Above a patient's head, two upright side plates carry a harness winch. This is one of them; the same plate should serve left and right.

Positions from the winch shaft's axis, rearward and up:
- shaft bearing: shaft 20 mm, two M10 bolts at 45 mm fore and aft;
- winch drive, on one plate only: two M8 screws 37 mm above and below;
- two welded cross bars, 22 mm, at (237, -22) and (277, -2);
- frame tube to weld to: from 343 to 383 rearward, top at +53.

Load: 2.3 kN down, 92 mm ahead of the tube, if the patient hangs on one strap.
Room: 67 mm forward, 47 down, 87 up. From 30 mm ahead of the shaft the floor rises at 31 degrees.
80 a year.

The plate is a cantilever from the frame tube: 2.3 kN x 92 mm = 212 N m. With 6 mm S235 standing 114 mm high at the tube's front edge, the stress is only 16 MPa. It laps 34 mm onto the tube's side, where it is welded.

All holes are in one laser-cut profile, so shaft and bars line up from plate to plate. Both plates have the drive's two holes, although only one uses them, which makes left and right the same piece. The bar holes have 0.3 mm of play for welding.

The lower front corner is cut away to follow the rising cover. A window between shaft and bars takes out metal that carries little.

CAD program (CadQuery, mm):

```python
"""Head cheek. The origin lies amid the patient's hip axes, with y to the rear and z up; the winch shaft's axis is at y = -165, z = 1272."""

import cadquery as cq

CLEAR = {3: 3.4, 4: 4.5, 5: 5.5, 6: 6.6, 8: 9, 10: 11, 12: 13.5}  # ISO 273 medium


def span(size, middle=0):
    return middle - size / 2, middle + size / 2


PAD_BACK = 178
HEAD_WALL = 3
HEAD_TOP = 1362
WELD_GAP = 0.15
SPINE_X = (80, 140)
SPINE_Y = (PAD_BACK, PAD_BACK + 40)
CHEEK_X, HEAD_CEILING = (SPINE_X[0] - 6, SPINE_X[0]), HEAD_TOP - HEAD_WALL
CHEEK_T = CHEEK_X[1] - CHEEK_X[0]
# Points in the cheek's plane (y, z)
WINCH = (-165, 1272)
GUIDE_BAR = (72, 1250)
GUIDE_BAR_D = 22
FALL_BAR = (112, 1270)
BEARING_SCREWS = [(WINCH[0] + y, WINCH[1]) for y in (-45, 45)]
CELL_SCREWS = [(WINCH[0], z) for z in span(74, WINCH[1])]

# Corners of the cheek (y, z, radius)
CORNERS = [
    (-228, 1254, 8),
    (-190, 1227, 20),
    (SPINE_Y[1] - 6, 1227, 4),
    (SPINE_Y[1] - 6, 1322, 4),
    (150, HEAD_CEILING - 2, 20),
    (-165, HEAD_CEILING - 2, 20),
    (-228, 1295, 20),
]

outer_face = cq.Workplane("YZ", origin=(CHEEK_X[1], 0, 0))

cheek = outer_face.polyline([(y, z) for y, z, _ in CORNERS]).close().extrude(-CHEEK_T)
for y, z, r in CORNERS:
    corner = cq.selectors.NearestToPointSelector((sum(CHEEK_X) / 2, y, z))
    cheek = cheek.edges("|X").edges(corner).fillet(r)

window = (
    outer_face.center((-60 + 45) / 2, (1258 + 1328) / 2)
    .rect(45 + 60, 1328 - 1258)
    .extrude(-CHEEK_T)
    .edges("|X")
    .fillet(20)
)

result = (
    cheek.cut(window)
    .copyWorkplane(outer_face)
    .pushPoints([WINCH])
    .hole(24)
    .pushPoints([GUIDE_BAR, FALL_BAR])
    .hole(GUIDE_BAR_D + 2 * WELD_GAP)
    .pushPoints(BEARING_SCREWS)
    .hole(CLEAR[10])
    .pushPoints(CELL_SCREWS)
    .hole(CLEAR[8])
)
```
